A chamber with bare 400 V busbars is open at its top and upper back, and needs a transparent closure that keeps fingers out and stops air from bypassing the equipment. Measure left from the face of the rail on its right, back from the front of the clear screen before it, and down from that screen's top edge. The side panel is 196 mm to the left. A post fills 0 to 25 mm left, 180 to 220 back. The rail has 6 mm holes 50 and 150 mm back, 15.5 down. Copper bars leave to the right beneath the rail, with their tops 53 mm down, and live bolts reach 165 mm back. A flat baffle lies 251.5 mm down. One per cabinet, 600 a year.

I make top and back in one sheet, so there is no seam to seal: 2 mm flame-retardant polycarbonate, routed, since a laser chars it at this thickness, and bent hot over a form. It is clear, so the joints can be inspected without removing it.

The top lies on the screen's edge and runs 200 mm back. There it turns down into a skirt that ends on the baffle. The skirt hangs about 34 mm behind the nearest live bolt. With nothing to hold its lower end, a sheet 164 mm wide that hangs free for 245 mm swings 12 mm under only 0.6 N, so a finger can push it aside and reach in to the live copper. So the skirt ends in a foot, turned 20 mm back along the baffle and held by two 4.8 x 9.5 mm tapping screws. A push of 10 N at half its height then bends it about 12 mm in the middle, which leaves 22 mm to the bolt, and about 22 mm at a free edge, which leaves 12 mm.

I ask the baffle's designer for two 3.8 mm holes for these screws, 50 and 170 mm left and 213 back. The screws are driven from above with a 300 mm blade, before the side panel goes on.

On the right a flange of 28 mm turns down against the rail and takes two M5 screws in the rail's holes. It ends 25 mm above the copper bars that leave there. The flange stops 175 mm back, before the post, and behind that the lid narrows to pass the post with 3.5 mm of air.

On the left the edge ends 3.5 mm from the side panel, so the panel goes on without touching the lid.

The model, in FreeCAD:

```python
"""Busbar lid. Lies on the clear screen, whose top edge is z = 0 and whose front is y = -225, with +y to the back; the rail's face is x = -202.5.
Its skirt shuts the chamber behind the copper bars, down to the baffle, to which its foot is screwed."""

import FreeCAD as App
import Part
from FreeCAD import Vector
from math import sqrt

PLINTH_H = 100
FRAME = 45
SILL = PLINTH_H + FRAME
SHEET = 1.5
BAY_X, POST_Y, POST = -202.5, (-25, 225), (40, 25)
RAIL_H = 35
MODULES, MODULE_PITCH, TRAY_T = 4, 300, 2.5
SHELF_Z = [SILL + RAIL_H + TRAY_T + k * MODULE_PITCH for k in range(MODULES)]
SUPPORT_Z = [325 + k * MODULE_PITCH for k in range(MODULES)]
SUPPORT_Y = -95
SUPPORT_TOP = 52
PILLAR_H = 70
PILLAR_FOOT = SUPPORT_TOP + 6  # the screen's pillars stand on the steel nuts M6 that clamp the bars
STRAP_H = 50
SHROUD_T = 2
BAR_SCREEN_Y = SUPPORT_Y - PILLAR_FOOT - PILLAR_H
BAR_SCREEN_Z = (150, 1503)
CHAMBER_X = (-395, -231)
LID_FLANGE, LID_SHOULDER, LID_SCREW_Y = 28, POST_Y[0] - POST[0] / 2 - 5, (-175, -75)
LID_FOOT, LID_FOOT_SCREW_X, LID_FOOT_SCREW_Y = 20, (-372.5, -252.5), -12  # the baffle needs 3.8 mm holes under these
SCREEN_GAP = 3
PLATE_Z = (1505, 1895)
RAIL_Z = [z - TRAY_T - RAIL_H / 2 for z in SHELF_Z] + [PLATE_Z[0] - RAIL_H / 2]
CLEAR = {2.9: 3.2, 3.9: 4.5, 4: 4.5, 4.8: 5.5, 5: 5.5, 5.5: 6, 6: 6.6, 8: 9, 10: 11, 12: 13.5}


def block(x0, x1, y0, y1, z0, z1):
    return Part.makeBox(x1 - x0, y1 - y0, z1 - z0, Vector(x0, y0, z0))


def drill(d, points, start, end):
    """Cylinders along x between two heights, at points (y, z)."""
    return [Part.makeCylinder(d / 2, end - start, Vector(start, y, z), Vector(1, 0, 0)) for y, z in points]


def fold(corner, out, length, drop, t, r, way):
    """Sheet of thickness t that runs out to the corner and bends down there, with inside radius r."""
    def at(u, z):
        return corner - out * u - Vector(0, 0, z)

    bend = r + t
    outer, inner = bend - bend / sqrt(2), bend - r / sqrt(2)
    edges = [
        Part.LineSegment(at(length, 0), at(bend, 0)),
        Part.Arc(at(bend, 0), at(outer, outer), at(0, bend)),
        Part.LineSegment(at(0, bend), at(0, drop)),
        Part.LineSegment(at(0, drop), at(t, drop)),
        Part.LineSegment(at(t, drop), at(t, bend)),
        Part.Arc(at(t, bend), at(inner, inner), at(bend, t)),
        Part.LineSegment(at(bend, t), at(length, t)),
        Part.LineSegment(at(length, t), at(length, 0)),
    ]
    return Part.Face(Part.Wire([e.toShape() for e in edges])).extrude(way)


(left, right), t, front, back = CHAMBER_X, SHROUD_T, BAR_SCREEN_Y - SHROUD_T, POST_Y[0]
skirt = SUPPORT_Z[-1] + STRAP_H / 2 + SHEET - BAR_SCREEN_Z[1]
heel = skirt + 4 * t  # where the skirt passes into its foot

rear = fold(Vector(left, back + t / 2, t), Vector(0, 1, 0), back + t / 2 - front, t - heel,
            t, 2 * t, Vector(right - left, 0, 0))
edge = Vector(left, back - t / 2, skirt)
foot = fold(edge, Vector(0, 1, 0), t + LID_FOOT, heel - skirt,
            t, 2 * t, Vector(right - left, 0, 0))
foot.rotate(edge, Vector(1, 0, 0), 180)  # turned over, so that it runs back along the baffle
side = fold(Vector(BAY_X, LID_SHOULDER, t), Vector(1, 0, 0), BAY_X - left, t + LID_FLANGE,
            t, 2 * t, Vector(0, BAR_SCREEN_Y + SCREEN_GAP - LID_SHOULDER, 0))
top = block(left, BAY_X - 4 * t, front, LID_SHOULDER, 0, t)
part = rear.multiFuse([foot, side, top]).removeSplitter()

holes = drill(CLEAR[5.5], [(y, RAIL_Z[-1] - BAR_SCREEN_Z[1]) for y in LID_SCREW_Y], BAY_X - t, BAY_X)
holes += [Part.makeCylinder(CLEAR[5.5] / 2, t, Vector(x, LID_FOOT_SCREW_Y, skirt)) for x in LID_FOOT_SCREW_X]
result = part.cut(holes).removeSplitter()
Part.show(result)
```
